Design the cover for the torso's left flank. It hides the joint between front and back covers and their screws, and it carries a light.

The flank is flat from the cover joint back. Take x forward, z up along it and y outward from 0.4 mm above it. Ahead of the joint it falls away by 5 degrees, and from x = -12 it rounds off, at 12 mm radius, into the torso's face at x = 0. Above z = 716 it leans in by 2.5 degrees. Its top edge, of 14 mm radius, climbs from z = 745 at x = -70 to 784 at x = -250. Below z = 716 its rear edge at the shoulder, of 36 mm radius, runs from (-277, 637) to (-308, 687).

- Cover joint: x = -32, where the front cover meets a 3 mm flank plate. The back cover meets that plate 4 mm inside the panel's rear edge, and slides off rearward with the panel left on. Screw heads, 2.2 mm high, stand at x = -22 and -42, from z = -40 to 520, and two more at (-147, 744) and (-177, 748).
- Snap holes, 6 mm, for clips bonded inside the panel: (-44, 40), (-48, 380), (-70, 690), (-230, 680).
- The arm's 34 mm hub passes through at (-170, 668). A drum 128 mm across turns with it. Its face is at y = 20.6 over the hub, but 2.5 degrees out of parallel, so it comes down to y = 18 at the front.
- The light is an opal strip 3 mm thick and about 20 mm wide, widening to 36 at the top. It runs up near the front edge from z = -32 to 612, bending back at the top, with a cord 6 mm thick behind it. It must finish flush.

It is painted silver and wiped daily. Once the arm is off, it must come away for service without tools. 150 a year.

The light sets the depth. Strip and cord take 9 mm, and the cord has to clear the screw heads. A panel 16 mm deep leaves about 5 mm between them and still clears the arm's turning drum by 2 mm at the nearest place.

I form it from 2 mm ABS as a shallow tray, with 4 degrees of draft and a 4 mm outer edge. The outline is about 60 mm wide beside the lower half of the screen, enough to cover both joints and both screw rows. At the shoulder it widens to about 260 mm and takes in the arm's hub and the rear clip.

The router cuts two openings after forming. One is the strip's slot, so that the strip can be bonded in flush. The other is a 42 mm hole round the hub, which leaves 4 mm all round and lies hidden behind the drum. There are no screw holes: the clips are bonded inside, so the outside stays smooth for wiping.

The rim follows the covers, which fall away at the front, at the top and down the rear of the shoulder. A flat rim, with its top edge carried up to z = 789, would leave a slot of about 4.5 mm along the front, up to 10 mm along the top of the shoulder and up to 3 mm down its rear, where water from wiping gets in behind the panel. So the top edge lies at least 3.5 mm below the covers' top edge, and the wall along the front and top runs on past y = 0, by up to 5.5 mm. It is trimmed to 0.4 mm off the covers, measured outward, which comes to 0.3 mm at the nearest on their rounded edges. The rim is not flat, so a five-axis router trims it.

Down the rear of the shoulder the wall runs on by only 1.3 mm and stays about 2 mm off the covers. The back cover's edge lies 4 mm under the panel there, higher up the rounding. As it slides out and passes the wall, the cover stands about 1.8 mm higher there than at rest, so a closer wall would catch it. A wet cloth can still push a little water in through that slot.

The model, in build123d:

```python
"""Left panel."""

import math
from functools import cache
from build123d import *

PANEL_WALL = 2
LEAN = 7.6
FACE = Location((127, 0, 515), (0, -LEAN, 0))
TORSO_HALF, TORSO_DRAFT = 204, 2.5
PARTING = -32
CAP_Z = 716
FRONT_EDGE, BACK_EDGE, CAP_EDGE = 12, 36, 14
FRONT_LINE = [(-17, -172, 0), (0, -45, 300), (0, 706, 72), (-100, 762, 0)]  # the covers from the side: x, z, corner radius
BACK_LINE = [(-156, -172, 0), (-160, 190, 1500), (-243, 580, 400), (-314, 698, 45), (-314, 740, 0)]
CAP_LINE = [(0, 640, 0), (0, 706, 72), (-100, 762, 280), (-308, 792, 46), (-315, 700, 0)]
PANEL_H, PANEL_EDGE, PANEL_DRAFT, PANEL_GAP = 16, 4, 4, 0.4
RIM_REACH, BACK_SLIDE = 5.5, 6  # the wall past y = 0 at most; the back's way out from under the wall at the shoulder
PANEL_LINE = [(-5, -72, 14), (-2, 200, 3000), (-3, 560, 900), (-14, 694, 110), (-97, 758, 200), (-292, 786, 38), (-296, 700, 110), (-225, 604, 300), (-100, 520, 160), (-66, 280, 900), (-56, -52, 14)]
STRIP_LINE = [(-14, -32, 7), (-12, 200, 2500), (-13, 450, 600), (-54, 612, 9), (-88, 598, 9), (-36, 440, 600), (-33, 200, 2500), (-34, -32, 7)]
SHOULDER_X = -130
SHOULDER_Z = 1155
ARM_BOSS_Y = 219
ARM_HOLE = 42


def rounded(line, closed=True):
    """A run of lines with its corners rounded: (x, y, radius) each."""
    spots, path = [Vector(*c[:2]) for c in line], []
    for k, here in enumerate(spots):
        radius = line[k][2]
        if not radius:
            path.append([here])
            continue
        a, b = (spots[k - 1] - here).normalized(), (spots[(k + 1) % len(spots)] - here).normalized()
        half = math.acos(a.dot(b)) / 2
        path.append([here + a * (radius / math.tan(half)), here + (a + b).normalized() * (radius / math.sin(half) - radius), here + b * (radius / math.tan(half))])
    edges = []
    for here, after in zip(path, path[1:] + path[:1] * closed):
        if len(here) == 3:
            edges.append(Edge.make_three_point_arc(*here))
        edges.append(Edge.make_line(here[-1], after[0]))
    return Wire(edges)


def shape(line, grow=0):
    """The flat face inside such a run, grown or shrunk all round."""
    wire = rounded(line)
    face = Face(wire.offset_2d(grow, Kind.INTERSECTION) if grow else wire)
    return face if face.normal_at().Z > 0 else -face


def across(face, y0, y1):
    """A side view (x, z) drawn out from y0 to y1."""
    return Solid.extrude(Plane.XZ.offset(-y0) * face, (0, y1 - y0, 0))


def panel_place(side):
    """A side panel lies on the back's flank; its own x and z are the face's."""
    return Location((PARTING, side * (TORSO_HALF + PANEL_GAP), 0), (0, 0, side * TORSO_DRAFT)) * Pos(-PARTING, 0, 0)


def bores(d, points, plane=Plane.XY, reach=40):
    """Cutters for through holes at points of a plane."""
    return [plane * Solid.make_cylinder(d / 2, 2 * reach, Plane((*p, -reach))) for p in points]


@cache
def panel_body(depth=0):
    """The left side panel as a solid, its wall run on past y = 0."""
    lean = math.tan(math.radians(PANEL_DRAFT))
    with BuildPart() as body:
        add(Solid.make_loft([Plane.XZ.offset(-y) * shape(PANEL_LINE, -depth - y * lean).outer_wire() for y in (-RIM_REACH - depth, PANEL_H - depth)], ruled=True))
        fillet(body.faces().sort_by(Axis.Y)[-1].edges(), PANEL_EDGE - depth)
    return body.part.solid()


def flanks(way, lean=0):
    """What lies between the torso's flanks, which narrow from the parting forward (way 1) or back (-1), and by lean above the cap's seam."""
    reach, rings = 400, []
    for z in (-300, 900):
        wide = TORSO_HALF - (z - CAP_Z) * math.tan(math.radians(lean))
        near, far = (wide + k * math.tan(math.radians(TORSO_DRAFT)) for k in (40, -reach))
        rings.append(Wire.make_polygon([(PARTING - 40 * way, -near, z), (PARTING + reach * way, -far, z), (PARTING + reach * way, far, z), (PARTING - 40 * way, near, z)]))
    return Solid.make_loft(rings, ruled=True)


def torso_body(name):
    """The front, back or cap as a solid that runs on past its rims."""
    line, closing, way, edge = {"front": (FRONT_LINE, [(-100, -172, 0)], 1, FRONT_EDGE), "back": (BACK_LINE, [(0, 766, 0), (0, -185, 0)], -1, BACK_EDGE),
                                "cap": (CAP_LINE, [(-315, 640, 0)], -1, CAP_EDGE)}[name]
    side = rounded(line, closed=False)
    with BuildPart() as body:
        add(across(shape(line + closing), -300, 300))
        add(flanks(way, TORSO_DRAFT * (name == "cap")), mode=Mode.INTERSECT)
        rims = [e for e in body.edges() if abs((e @ 0).Y - (e @ 1).Y) < 100 and side.distance_to(Vector((e @ 0.5).X, (e @ 0.5).Z)) < 0.05]
        fillet(rims, edge)
    return body.part.solid()


def covers():
    """What trims the panel's wall: the covers, moved outward by the gap. The back is also moved rearward, so that it can slide out."""
    place, rear = panel_place(1).inverse() * Pos(0, PANEL_GAP), PARTING - 400
    parts = [("front", 0, PARTING, -200, 1100), ("back", BACK_SLIDE, rear, -200, CAP_Z + 200), ("cap", 0, rear, CAP_Z, 100)]  # slide, then x, z and height of its share
    return [(Pos(-slide, 0) * place * torso_body(name) & Solid.make_box(400, 40, high, Plane((x, -20, z)))).solid() for name, slide, x, z, high in parts]


def panel_arm_hole():
    x, _, z = (panel_place(1).inverse() * FACE.inverse() * Pos(SHOULDER_X, ARM_BOSS_Y - 6, SHOULDER_Z)).position
    return round(x), round(z)


with BuildPart() as panel:
    add(panel_body())
    add(panel_body(PANEL_WALL), mode=Mode.SUBTRACT)
    add(covers(), mode=Mode.SUBTRACT)  # the rim follows the covers
    add([across(shape(STRIP_LINE), PANEL_H - 5, PANEL_H + 5), *bores(ARM_HOLE, [panel_arm_hole()], Plane.XZ)], mode=Mode.SUBTRACT)

result = panel.part
```
